- Last gear and output shaft of a mini servo; turns the horn and the position sensor.
- Datum: underside of its wheel, on the axis.
- Driver: module 0.45, 8 teeth, shift 0.3, 25°, tip diameter 4.73, centre 6.525 away, from −0.3 to 3.9. Ratio 21:8.
- Upper bearing: bore 6.16 mm, from 4.0 to 6.5, its lower edge chamfered 0.25. Lower: a 5.5 mm cradle, bore 3.66 mm at its top at 2.15, narrowing downwards 0.5° a side.
- Sensor shaft from below: 2.0 mm, 1.5 across its flat, end at 3.7. At mid-travel the flat faces away from the driver. No play allowed.
- End stops: two faces 245° apart, centred on the side away from the driver, in a groove, radius 3.8 to 5.15, up to 5.4, its upper outer edge bevelled from radius 5.15 at 4.75 to 4.35 at the top. The faces start at 4.1. Travel to the stops: 100° each way.
- Horn: standard 6 mm, 25-tooth spline, top at 10.6; 2.6 mm tapping screw.
- Stall: 226 N mm, plus 15 N sideways at the horn.
- 100,000 a year.

Wheel, shaft, spline and stop are one moulding, so no joint has to carry the 226 N mm. The teeth see 48 N, about 68 MPa, which calls for PA6-GF30.

The wheel has 21 teeth and a 3.9 mm face. Above it a 6.1 mm journal runs in the upper bore. Below, a ring 2.2 mm deep takes the cradle inside the wheel, so the lower bearing costs no height. The 3.6 mm hub has the same draft as the cradle, which keeps the play even.

The sensor's socket leaves 0.08 mm of room all round, but four small ribs crush 0.05 mm onto the shaft and remove the play.

A 45° lug turns the 245° between the stop faces into 100° each way. At stall it bears 57 MPa. Its outer edge is bevelled to follow the groove.

The spline is 4 mm high, with a 2.1 mm hole for the horn screw. The gates lie in a ring sunk 0.2 mm into the underside.

The part in CadQuery (millimetres):

```python
"""Output gear."""

import math
import cadquery as cq

draft = 0.5
seam_z = 18.9
lead_in = 0.15
stages = [(0.2, 9, 50, 0.45, -0.55, 20), (0.25, 10, 39, 0.4, 0, 20), (0.3, 9, 32, 0.45, -0.2, 20), (0.45, 8, 21, 0.3, -0.3, 25)]
backlash = [(0.06, 0.12), (0, 0.12), (0.07, 0.03), (0.03, 0.07)]  # in modules, off the teeth of pinion and wheel; the nylon swells into it
root_room, pinion_topping, root_round = 0.25, 0.05, 0.5  # in modules
centres = [m * ((pinion + wheel) / 2 + pinion_shift + wheel_shift) for m, pinion, wheel, pinion_shift, wheel_shift, _ in stages]
wheel_z = [15.95, 18.3, 19.9, 22.4]  # underside of each wheel
wheel_t = [0.9, 1.3, 2.2, 3.9]  # face widths
tip_room = 0.15
dimple_depth = 0.2
spline_d, spline_root_d, spline_teeth, spline_z, top_z, spline_edge = 6.0, 5.6, 25, 29.0, 33.0, 0.6
horn_hole_d, horn_hole_depth, horn_mouth = 2.1, 5.3, 0.3
journal_d = 6.1
journal_mouth = 0.25
collar_d = 7.6  # the top case's bearing collar
output_recess = (3.6, 5.7, 2.2)  # takes the cradle: inner and outer diameter, depth
output_relief_d = 7.4  # the sunk ring that takes its gates
key_relief, crush_r, crush = 0.08, 0.15, 0.05  # the socket grips the potentiometer's shaft by four ribs, which it crushes
crush_pitch, crush_angle = 1.1, 130  # two stand on the flat, two on the round
lug_r, lug_top_r, lug_rim, lug_h, lug_angle = 5.0, 4.2, 0.65, 1.3, 45
pot_shaft_d = 2.0
pot_flat = 1.5
pot_key_l = 4.0


def level(z):
    return cq.Workplane("XY", origin=(0, 0, z))


def spread(z):
    """How far a drafted wall stands out at height z, against seam_z; only the difference between two heights counts here."""
    return (seam_z - z) * math.tan(math.radians(draft))


def polar(radius, angle):
    return (radius * math.cos(angle), radius * math.sin(angle))


def tip_radius(stage, pinion=False):
    m, z_pinion, z_wheel, pinion_shift, wheel_shift, _ = stages[stage]
    return m * (z_pinion / 2 + 1 + pinion_shift - pinion_topping if pinion else z_wheel / 2 + 1 + wheel_shift)


def teeth(stage, facing):
    """Involute teeth of one stage's wheel, with fully rounded roots. It turns a gap to its mate at the angle facing."""
    m, _, count, _, shift, pressure_angle = stages[stage]
    thinning = backlash[stage][1]
    alpha, pitch = math.radians(pressure_angle), 2 * math.pi / count
    base_r, tip_r = m * count / 2 * math.cos(alpha), tip_radius(stage)
    root_r = centres[stage] - tip_radius(stage, pinion=True) - m * root_room
    at_base = (math.pi / 2 + 2 * shift * math.tan(alpha) - thinning) / count + math.tan(alpha) - alpha
    first, last = (math.sqrt(max((r / base_r) ** 2 - 1, 0)) for r in (root_r + m * root_round, tip_r))
    rolls = [first + (last - first) * math.sqrt(k / 4) for k in range(5)]
    flank = [(base_r * math.hypot(1, t), at_base - t + math.atan(t)) for t in rolls]
    foot_r, foot_half = flank[0]
    start = math.radians(facing) + pitch / 2
    profile = level(0).moveTo(*polar(foot_r, start - foot_half))
    for k in range(count):
        a = start + k * pitch
        rising = [polar(r, a - half) for r, half in flank]
        falling = [polar(r, a + half) for r, half in reversed(flank)]
        profile = (
            profile.spline(rising[1:], includeCurrent=True)
            .threePointArc(polar(tip_r, a), falling[0])
            .spline(falling[1:], includeCurrent=True)
            .threePointArc(polar(root_r, a + pitch / 2), polar(foot_r, a + pitch - foot_half))
        )
    return profile.close()


def lug(z, angle):
    """The stop lug on the output gear, about +x, outside the bearing collar."""
    inner_r = collar_d / 2 + tip_room
    return (
        cq.Workplane("XZ")
        .polyline([(inner_r, z), (lug_r, z), (lug_r, z + lug_rim), (lug_top_r, z + lug_h), (inner_r, z + lug_h)])
        .close()
        .revolve(angle, (0, 0, 0), (0, 1, 0))
        .rotate((0, 0, 0), (0, 0, 1), -angle / 2)
    )


def pot_key(z, relief=0.0):
    """The section of the potentiometer's flatted shaft; with relief all round, that of its socket."""
    r, flat = pot_shaft_d / 2 + relief, pot_flat - pot_shaft_d / 2 + relief
    half = math.sqrt(r**2 - flat**2)
    return level(z).moveTo(flat, half).threePointArc((-r, 0), (flat, -half)).close()


def serration(z, less=0.0):
    """The spline's section, with rounded crests and roots."""
    pitch = 2 * math.pi / spline_teeth
    crest, root = spline_d / 2 - less, spline_root_d / 2 - less
    middle = (crest + root) / 2
    profile = level(z).moveTo(*polar(middle, -pitch / 4))
    for k in range(spline_teeth):
        for a, r in ((k * pitch, crest), ((k + 0.5) * pitch, root)):
            profile = profile.threePointArc(polar(r, a), polar(middle, a + pitch / 4))
    return profile.close()


foot, top = spline_z - wheel_z[3], top_z - wheel_z[3]
sections = [serration(foot).val(), serration(top, spread(spline_z) - spread(top_z)).val()]
spline = (
    level(0)
    .circle(journal_d / 2)
    .extrude(top)
    .faces(">Z")
    .edges()
    .fillet(spline_edge)
    .intersect(cq.Workplane(obj=cq.Solid.makeLoft(sections, True)))
)

journal_box = cq.selectors.BoxSelector(
    (-journal_d, -journal_d, wheel_t[3] - 0.01), (journal_d, journal_d, wheel_t[3] + 0.01), boundingbox=True
)
gear = (
    teeth(3, 180)
    .extrude(wheel_t[3])
    .union(level(0).circle(journal_d / 2).extrude(foot))
    .edges(journal_box)
    .edges("%CIRCLE")
    .filter(lambda e: abs(2 * e.radius() - journal_d) < 0.012)
    .fillet(journal_mouth)
    .union(lug(wheel_t[3], lug_angle))
    .union(spline)
)

# Lower journal, drafted like the cradle that it runs in, and the socket for the potentiometer
hub_d, recess_d, depth = output_recess
hub_box = cq.selectors.BoxSelector((-hub_d / 2 - 0.1, -hub_d / 2 - 0.1, -0.01), (hub_d / 2 + 0.1, hub_d / 2 + 0.1, 0.01), boundingbox=True)
gear = (
    gear.cut(level(0).circle(recess_d / 2).extrude(depth))
    .cut(level(0).circle(output_relief_d / 2).extrude(dimple_depth))
    .union(cq.Workplane(obj=cq.Solid.makeCone(hub_d / 2 - spread(0) + spread(depth), hub_d / 2, depth)))
    .cut(pot_key(0, key_relief).extrude(pot_key_l))
    .edges(hub_box)
    .chamfer(1.5 * lead_in)
)

on_flat = [(pot_flat - pot_shaft_d / 2 - crush + crush_r, j * crush_pitch / 2) for j in (-1, 1)]
on_round = [polar(pot_shaft_d / 2 - crush + crush_r, j * math.radians(crush_angle)) for j in (-1, 1)]
rib = (
    cq.Workplane("XZ")
    .polyline([
        (0, 2.5 * crush_r),
        (crush_r / 10, 2.5 * crush_r),
        (crush_r, 4 * crush_r),
        (crush_r, pot_key_l + crush_r),
        (0, pot_key_l + crush_r),
    ])
    .close()
    .revolve(360, (0, 0, 0), (0, 1, 0))
)
for x, y in on_flat + on_round:
    gear = gear.union(rib.translate((x, y, 0)))

mouth = cq.Solid.makeCone(
    horn_hole_d / 2 - horn_mouth, horn_hole_d / 2 + horn_mouth, 2 * horn_mouth, pnt=cq.Vector(0, 0, top - 2 * horn_mouth)
)
gear = gear.cut(level(top).circle(horn_hole_d / 2).extrude(-horn_hole_depth, taper=draft)).cut(cq.Workplane(obj=mouth))

result = gear
```
